Two servo motors stand under the cover of a laser cutter's carriage. Fitters must get at them from above and in front without pulling a single cable, so part of the cover has to come away. Design that part.

Measure back from the cover's front edge and down from its top.
- The side walls stay. Their inner faces are 176 mm apart.
- At the rear a fixed hood starts 267 mm back; cables leave through it.
- The motors reach up to 22 mm below the top. Their cables run close along the left side wall, up to 40 mm below it.
- In front, the lifting head's plate passes 2 mm ahead of the front edge.
- The front motor and its mounting plate stand 3 mm behind the front edge.
- The head's slide and its fittings come up behind that edge to 197 mm below the top.

Dust and fume all round, shaking at 0.7 g. 300 a year; it should match white painted panels.

What comes away is the top and the upper front in one piece, folded from 2 mm DC01, laser-cut and powder-coated. It lifts straight up between the side walls and leaves the cable exit alone. At 176 mm it would be just as wide as the space between the walls, and would bind there, as its coat adds to that. So it is 175 mm wide, which leaves 0.5 mm a side for coat and folds.

The top runs 266 mm back and stops 1 mm before the hood. The front hangs down 190 mm, which keeps 7 mm over the slide at its highest. Were its lower edge free, a fold 1° too open would bring it 3.3 mm forward, into the head's plate. A fold 1° too tight would bring it as far back, and the front motor's mounting plate stands only 1 mm behind the sheet. Even half a degree is 1.7 mm, so the fold alone cannot keep the edge clear of both. So each lower corner of the front has a tab, 25 mm high and folded back 22 mm along the side wall, with an M4 clinch nut 13 mm behind the front. Its screw comes in through the side wall and holds the edge in place. The side walls' designer is asked for a 4.5 mm hole for it in each wall, 13 mm behind the front edge and 177.5 mm below the top.

No screw head may stand on the front, as the head's plate passes 2 mm away. So the lid is held from the sides. Each long edge has a flange 22 mm deep, with two M4 clinch nuts 13 mm below the top; the screws come in through the side walls. With those of the corner tabs, six screws free it, and the nuts stay in the lid and cannot fall among the motors.

The flanges end 18 mm above the highest cables, and the tabs pass 7 mm ahead of where the cables turn in to the front motor, so nothing is pinched when the lid goes back on. The flanges also stiffen the top against drumming.

CAD program (CadQuery, mm):

```python
"""Z cover lid. Comes off over the X and Z motors, with all cables left in place.

x is measured from the lid's middle, y runs back and z up. The cover's front edge lies at y = -76, its top at z = 1400.
"""

import cadquery as cq

SHEET = 2
NUT_HOLE = 5.4  # for M4 clinch nuts

CARRIAGE_HALF = 88
Z_COVER_Y = -76
Z_COVER_Z = 1400
Z_COVER_BROW = 1210
Z_LID_END, Z_LID_FLANGE = 190, 22
Z_LID_PLAY = 0.5  # to each side wall, for coat and folds
Z_LID_W = 2 * (CARRIAGE_HALF - Z_LID_PLAY)
Z_LID_TAB = (Z_COVER_BROW, Z_COVER_BROW + 25)  # the tabs at the front's lower corners hold its edge off the head's plate and the motor's
Z_LID_SCREWS = [(-30, Z_COVER_Z - 13), (150, Z_COVER_Z - 13), (Z_COVER_Y + 13, sum(Z_LID_TAB) / 2)]  # (y, z), on both sides

BEND = 2 * SHEET  # outside radius; the inside radius is SHEET


def channel(plane, length):
    """A sheet as wide as the lid, with a flange folded up along each side."""
    w = Z_LID_W / 2
    return (
        cq.Workplane(plane)
        .moveTo(-w, Z_LID_FLANGE)
        .lineTo(-w, BEND)
        .tangentArcPoint((-w + BEND, 0), relative=False)
        .lineTo(w - BEND, 0)
        .tangentArcPoint((w, BEND), relative=False)
        .lineTo(w, Z_LID_FLANGE)
        .lineTo(w - SHEET, Z_LID_FLANGE)
        .lineTo(w - SHEET, BEND)
        .tangentArcPoint((w - BEND, SHEET), relative=False)
        .lineTo(-w + BEND, SHEET)
        .tangentArcPoint((-w + SHEET, BEND), relative=False)
        .lineTo(-w + SHEET, Z_LID_FLANGE)
        .close()
        .extrude(length)
    )


front, top = Z_COVER_Y, Z_COVER_Z
relief = Z_LID_TAB[1] + SHEET  # the top of the notches over the front's tabs
inner_w = Z_LID_W - 2 * BEND

# The front, folded over into the top
lid = (
    cq.Workplane("YZ", origin=(-Z_LID_W / 2, 0, 0))
    .moveTo(front + 10, top)
    .lineTo(front + BEND, top)
    .tangentArcPoint((front, top - BEND), relative=False)
    .lineTo(front, relief)
    .lineTo(front + SHEET, relief)
    .lineTo(front + SHEET, top - BEND)
    .tangentArcPoint((front + BEND, top - SHEET), relative=False)
    .lineTo(front + 10, top - SHEET)
    .close()
    .extrude(Z_LID_W)
)

# The front's lower end with its tabs
brow = cq.Workplane("XY", origin=(0, front, Z_COVER_BROW)).box(
    inner_w, SHEET, relief - Z_COVER_BROW, centered=(True, False, False)
)
tabs = channel(cq.Plane(origin=(0, front, Z_LID_TAB[0]), xDir=(1, 0, 0), normal=(0, 0, 1)), Z_LID_TAB[1] - Z_LID_TAB[0])
lid = lid.union(brow).union(tabs)

# The top with its side flanges
sheet = cq.Workplane("XY", origin=(0, front + 10, top - SHEET)).box(
    inner_w, Z_LID_END - front - 10, SHEET, centered=(True, False, False)
)
flanges = channel(cq.Plane(origin=(0, front + 14, top), xDir=(1, 0, 0), normal=(0, 1, 0)), Z_LID_END - front - 14)
lid = lid.union(sheet).union(flanges)

# Holes for captive nuts
nut_holes = cq.Workplane("YZ").pushPoints(Z_LID_SCREWS).circle(NUT_HOLE / 2).extrude(CARRIAGE_HALF + SHEET, both=True)
lid = lid.cut(nut_holes)

result = lid
```
